Needed: a permanent pivot between two steel plates at the rear of a circular saw. One plate is a bracket; the other is a link that leans back as the cutting depth is changed.

Measured from the bracket's face on which the link lies:
- The bracket is 3.04 mm thick behind that face, with a 6.1 mm hole.
- The link is 3.04 mm thick in front of it, with an 8.2 mm hole.
- The link must swing about 24 degrees by hand and never be pinched, however hard the joint is set.
- Side load through the link is about 85 N.

The joint is never taken apart. It sees rain and sawdust. Yearly need: 100,000.

The danger is a joint that locks the link when it is set. A shoulder prevents that, provided that the tail is formed by orbital riveting and not by a straight press: 8 mm in diameter and 3.3 mm long, it seats on the bracket and leaves the 3.04 mm link 0.26 mm of end play.

Behind the shoulder a 6 mm shank passes through the bracket and is riveted over to a 9 mm tail, 1.6 mm high. That tail holds 102 mm³, so the blank needs 3.6 mm of shank beyond the plate. The front head is 11.5 mm across and overlaps the link's hole by 1.65 mm all round.

A straight press would squash the shoulder. To flatten the tail's 64 mm² at a flow stress of about 500 MPa takes 32 kN, which puts some 630 MPa on the shoulder's 50 mm²: it would shorten, swell in the link's hole and lock the link. An orbital riveter works only a small part of the tail at a time and needs a fraction of that force.

Cold-heading steel C10C is soft enough to head and to rivet without cracking, and heading wastes no metal at this volume. Zinc keeps off rust. Strength doesn't set the size: 85 N on a 6 mm shank is 3 MPa in shear.

The part in CadQuery (millimetres):

```python
"""Link rivet, drawn as set. z = 0 is the underside of the front head, and z points to the front; the bracket's face is at z = -3.3."""

import cadquery as cq

SHEET = 3.04
SHOULDER = 3.3

# steps (z, diameter)
RIVET = [(-SHOULDER - SHEET, 6), (-SHOULDER, 6), (-SHOULDER, 8), (0, 8), (0, 11.5), (1, 11.5), (2, 8)]

steps = [(RIVET[0][0] - 1.6, 9), (RIVET[0][0], 9), *RIVET]

result = (
    cq.Workplane("XZ")
    .polyline([(0, steps[0][0]), *[(d / 2, z) for z, d in steps], (0, steps[-1][0])])
    .close()
    .revolve(360, (0, 0, 0), (0, 1, 0))
)
```
